Each end of a padded chest bar is held by a strap. This part anchors the webbing to the bar's end; it lies flat beside the patient's arm, so it should be thin.

Datum: the line of its two screws.
- Two M6 threads, 24 mm apart, in a flat steel ear, 56 mm wide. The ear ends 24 mm ahead of the screw line, toward the webbing, which needs free room behind the part to turn.
- The webbing is 50 mm wide and 1.5 mm thick. It leaves square to the screw line, turns round the part and is sewn back on itself.
- A cover plate begins 14.5 mm behind the screw line.
- Full effort pulls 1.15 kN on each strap, in the plane of the part.
- The edges must not cut the webbing. Sweat and disinfectant.
- 120 a year.

The pull lies in the plane of the part, so thin plate works on edge and 3 mm is enough. The webbing goes through a slot, 6 x 53 mm, and round a 12 mm bar at the far end. As a simple beam that bar sees 1,150 × 53 / 8 = 7.6 N m, or 106 MPa. A 6 mm bar would see four times that, above the yield of S355. The 6.5 mm strips beside the slot carry 29 MPa.

The plate is 66 mm wide at the slot and narrows to 44 mm behind the screws. It ends 14 mm behind them, just short of the cover plate. Two 6.6 mm holes take the screws, which clamp steel on steel. Webbing under a screw head would creep, and the screws would loosen.

After laser cutting it is tumbled, because a raw laser edge would saw at the webbing. The slot's corners have a 1.5 mm radius and the outer ones 5 mm. Powder coating follows.

The part in FreeCAD (millimetres):

```python
"""Strap keeper. Its screws lie on x = 0, and clamp steel on steel; the webbing goes through its slot and round its bar."""

import FreeCAD as App
import Part
from FreeCAD import Vector

CLEAR = {3: 3.4, 4: 4.5, 5: 5.5, 6: 6.6, 8: 9, 10: 11, 12: 13, 16: 17.5}  # clearance holes, ISO 273
ANCHOR_PITCH = 24
WEBBING = 50
KEEPER_T, KEEPER_HEEL, KEEPER_WIDE, KEEPER_SLOT, KEEPER_BAR = 3, 14, (44, 66), (30, 36), 12  # from its screws, toward the webbing


def span(x0, x1, y0, y1):
    """A rectangle between its edges."""
    return Part.makePlane(x1 - x0, y1 - y0, Vector(x0, y0, 0))


def plate(face, thickness, radius):
    """A flat face made solid, with its corners rounded."""
    solid = face.extrude(Vector(0, 0, thickness))
    corners = [e for e in solid.Edges if e.BoundBox.ZLength > thickness / 2]
    return solid.makeFillet(radius, corners)


thickness = KEEPER_T
slot = KEEPER_SLOT

end = KEEPER_SLOT[1] + KEEPER_BAR
half = [(-KEEPER_HEEL, KEEPER_WIDE[0] / 2), (KEEPER_SLOT[0] - 10, KEEPER_WIDE[1] / 2), (end, KEEPER_WIDE[1] / 2)]
points = [Vector(x, -y, 0) for x, y in half] + [Vector(x, y, 0) for x, y in reversed(half)]
outline = Part.Face(Part.makePolygon(points + points[:1]))

keeper = plate(outline, thickness, 5)
keeper = keeper.cut(plate(span(*slot, -WEBBING / 2 - 1.5, WEBBING / 2 + 1.5), thickness, 1.5))
for y in (ANCHOR_PITCH / 2, -ANCHOR_PITCH / 2):
    keeper = keeper.cut(Part.makeCylinder(CLEAR[6] / 2, thickness, Vector(0, y, 0)))

result = keeper
Part.show(result)
```
